This part passes a servo's torque into a desk robot's arm.

On one side is the servo's moulded double horn: 32 mm from tip to tip, 1.5 mm thick, with a 7 mm hub; its arms taper from 6 mm at the hub to 4 mm at the rounded tips. On the other side is the arm's card wall, 18 mm wide and flat over the middle 12 mm. The servo's axis crosses that wall on its centreline, 19 mm from the upper end. The horn's face must lie against the wall, because a screw clamps the two together. If a child holds the arm, the servo stalls at 0.18 N m in either direction. Two a year.

A horn with long flanks can drive a flat plate by shape alone, so no spline or metal hub is needed. I cut the plate from 1.5 mm card, the horn's own thickness, with the horn's outline right through it. The horn then lies flush and meets the arm's wall.

The recess is 0.08 mm smaller than the horn, so it starts without play. At stall each half of the horn pushes with about 0.18 / 0.021 = 8.6 N on the recess's flank. The card will crush a little there in time.

The plate is 38 x 16 mm. That leaves 3 mm of card beyond the horn's tips, 4.5 mm beside its hub, and ends the plate flush with the arm's upper end. The rest of its face is glued where it meets the wall's flat.

The model, in OpenSCAD:

```openscad
// Arm plate.

$fn = 96;

CARD = 1.5;
GRIP = 0.08;  // the recess is this much smaller than the horn
ARM_PLATE = [38, 16];
HORN_L = 32;
HORN_ROOT_W = 6;
HORN_TIP_D = 4;
HUB_D = 7;

module horn_outline(less = 0) {
    tip = (HORN_L - HORN_TIP_D) / 2;
    root_r = (HORN_ROOT_W - less) / 2;
    tip_r = (HORN_TIP_D - less) / 2;

    for (side = [0, 1])
        mirror([side, 0]) {
            polygon([[0, -root_r], [tip, -tip_r], [tip, tip_r], [0, root_r]]);
            translate([tip, 0])
                circle(tip_r);
        }
    circle((HUB_D - less) / 2);
}

module plate() {
    linear_extrude(CARD)
        difference() {
            square(ARM_PLATE, center = true);
            horn_outline(GRIP);  // grips the servo's double horn, whose flanks drive the plate
        }
}

plate();
```
